The elbow of a palletizing robot turns on one shaft, which also carries a part outside each end. Positions run along the axis from the arm's middle plane, plus toward the near side; mm.

The lower arm's head is bored 40, from −57 to 57. Spacers follow, then a bearing of 40 bore on each side, from 74 to 93. The arm, spacers and bearings must be clamped together; the far side has room for an M35 × 1.5 locknut, 9 wide. The shaft has to go in from the near side, with the forearm in place.

Outside, seals run on a diameter of 32 from 128 to 145. Pairs of 25 bore bearings sit from 146 to 179, each set by an M20 × 1 locknut, 9.5 wide. Covers leave room to 191.

Elbow load peaks at 40 kN, shared by both bearings. A balancer pulls 1.6 kN at +161, and a bracket up to 3.9 kN at −161. 200 a year.

A stepped shaft, smaller toward both ends, lets everything slide on in order. It is turned from 42CrMo4 bar at 30 HRC, with its seats ground between centres, so no hardening follows that could bend it.

The middle is 40 mm, less 0.02 mm so that it slides in by hand. A collar of 46 mm, 8 mm wide, stops it against the near bearing. The M35 nut on the far side then clamps the whole stack.

Each elbow bearing takes 20 kN at 26.5 mm from the arm's face, which makes 530 N m. On the far side the bracket's 3.9 kN, on 104 mm, can add 406 N m: together 149 MPa on 40 mm. The far nut's thread is 33.2 mm thick at its root. There the bracket's 3.9 kN, on 68 mm, gives 74 MPa. Beyond it the shaft is 32 mm thick.

The 32 mm lands serve both seals at each end. They end in shoulders for the outer bearings, with 0.4 mm fillets that fit inside the bearings' own corners. The shaft is 380 mm long.

The model, in build123d:

```python
"""Elbow shaft."""

import math
from build123d import *

SLIP = 0.02  # of a ground pin that is pushed in by hand and then clamped, taken off the pin
BALANCER_X = 161
PIN_D = 25
SEAL_D = 32
EYE_W = 46
SEAT_START, SEAT_END, PIN_END = 8, 41, 52  # from the back of an eye to the pin's shoulder, its locknut and its end
NUT = (20, 1, 32, 9.5)
ELBOW_NUT = (35, 1.5, 52, 9)
ELBOW_D = 40
ELBOW_HALF = 130
ELBOW_SPIGOT = 37  # from the forearm's outer face, at ELBOW_HALF, in to the outer end of the elbow bearing
ELBOW_EYE_X = BALANCER_X - EYE_W / 2


def chamfered(profile):
    """A profile of (radius, z), with the corners cut that name a chamfer as their third size."""
    points = []
    for before, point, after in zip(profile[-1:] + profile[:-1], profile, profile[1:] + profile[:1]):
        if len(point) == 2:
            points.append(point)
        else:
            points += [tuple(p + (q - p) * point[2] / math.dist(point[:2], other[:2]) for p, q in zip(point[:2], other)) for other in (before, after)]
    return points


def turn(profile, at=(0, 0), mode=Mode.ADD):
    """Revolves a profile about an upright axis."""
    with BuildSketch(Plane.XZ) as half:
        Polygon(*chamfered(profile), align=None)
    revolve(Pos(at) * half.sketch, Axis((*at, 0), (0, 0, 1)), mode=mode)


SHOULDER_FILLET = 0.4  # at the shoulder of an overhung pin, inside the bearing's own corner of 0.6


def journal(start, land=SEAL_D, seat=PIN_D, nut=NUT):
    """The end of a pin that carries an eye: seal land, bearing seat and thread."""
    thread_start = start + SEAT_END - 2 * nut[1]
    return [(land / 2, start + SEAT_START, 0.5), (seat / 2, start + SEAT_START), (seat / 2, thread_start, 0.5), (nut[0] / 2, thread_start), (nut[0] / 2, start + PIN_END, 1), (0, start + PIN_END)]


ELBOW_SEAT, COLLAR_D, COLLAR_T = ELBOW_HALF - ELBOW_SPIGOT, 46, 8
ELBOW_THREAD = (2 * ELBOW_NUT[1] - ELBOW_SEAT, -ELBOW_SEAT - ELBOW_NUT[3] - 2)
ELBOW_SHAFT = [*[(r, -z, *cut) for r, z, *cut in journal(ELBOW_EYE_X)[::-1]], (SEAL_D / 2, ELBOW_THREAD[1]), (ELBOW_NUT[0] / 2, ELBOW_THREAD[1], 1), (ELBOW_NUT[0] / 2, ELBOW_THREAD[0]), ((ELBOW_D - SLIP) / 2, ELBOW_THREAD[0], 1),
               ((ELBOW_D - SLIP) / 2, ELBOW_SEAT), (COLLAR_D / 2, ELBOW_SEAT), (COLLAR_D / 2, ELBOW_SEAT + COLLAR_T, 1), (SEAL_D / 2, ELBOW_SEAT + COLLAR_T), *journal(ELBOW_EYE_X)]


def round_shoulders(seat, heights):
    """Fillets the corners where a seat of that diameter meets its shoulder."""
    circles = edges().filter_by(GeomType.CIRCLE)
    fillet([e for e in circles if abs(2 * e.radius - seat) < 0.01 and round(e.arc_center.Z, 3) in heights], SHOULDER_FILLET)


with BuildPart() as shaft:
    turn(ELBOW_SHAFT)
    round_shoulders(PIN_D, [way * (ELBOW_EYE_X + SEAT_START) for way in (1, -1)])

result = shaft.part
```
